M10 bolts pass upright through 50 mm square hollow sections that carry a sprayer's tank and pump. Tightened on the bare section, they would pull its walls together. This part prevents that.

- Spans from the section's upper face (datum) to its lower face, 50 mm below.
- Walls of the sections: 3 or 5 mm.
- An M10 bolt or stud passes through freely, with a little room for welding errors.
- The bolt's hexagon head is 16 mm across flats.
- Clamping force: up to 15 kN, where the pump's foot lies on the tube's upper end. At the tank's straps that end is free, and a nut pushes up on the lower end alone, with about 2 kN.
- Rain and wash water mustn't enter the section along the bolt.
- Needed: 200 a year.

The simplest answer is a length of round tube that fills the section from face to face, so the clamping force goes through it and not through the walls. It is 50 mm long and is welded all round into both walls, which also seals the section. At the tank's straps these welds carry the nut's push into the walls: 2 kN on two seams, each π × 16 = 50 mm long, is only 20 N per mm.

The bore is 11 mm, which gives an M10 bolt 1 mm of play. With a 2.5 mm wall the outside is 16 mm, the same as the bolt head's flats. The head's bearing face is a little smaller, about 14.6 mm across. The ring's area is π/4 × (16² − 11²) = 106 mm², and 15 kN puts 141 MPa on it. Right under the head only π/4 × (14.6² − 11²) = 72 mm² bear, at 207 MPa. S235 yields at 235 MPa, so it carries both.

Square, clean saw cuts matter, since with a short tube the pump's foot would bear on the wall round it, and the bolt's pull would go through the welds. The welds are ground flush, so that foot and head lie flat on the tube.

CAD program (build123d, mm):

```python
"""Crush tube 16x50. Z = 0 is the section's upper face, and Z points down."""

from build123d import *

Z = Vector(0, 0, 1)
M8_HOLE = 9
M10_HOLE = 11
CRUSH_WALL = 2.5  # tubes that are welded through hollow sections where bolts pass
M8_SEAT, M10_SEAT = (hole + 2 * CRUSH_WALL for hole in (M8_HOLE, M10_HOLE))
BEAM = 50


def at(point, z_dir=Z, x_dir=None):
    return Location(Plane(point, x_dir=x_dir, z_dir=z_dir))


def cross_holes(holes):
    for z, way, diameter in holes:
        with Locations(at((0, 0, z), way)):
            Cylinder(diameter / 2, 2 * BEAM, mode=Mode.SUBTRACT)


def round_tube(diameter, wall, length, holes=()):
    with BuildPart() as tube:
        with BuildSketch():
            Circle(diameter / 2)
            Circle(diameter / 2 - wall, mode=Mode.SUBTRACT)
        extrude(amount=length)
        cross_holes(holes)
    return tube.part


def crush_tube(seat, length):
    return (seat, CRUSH_WALL, length)


result = round_tube(*crush_tube(M10_SEAT, BEAM))
```
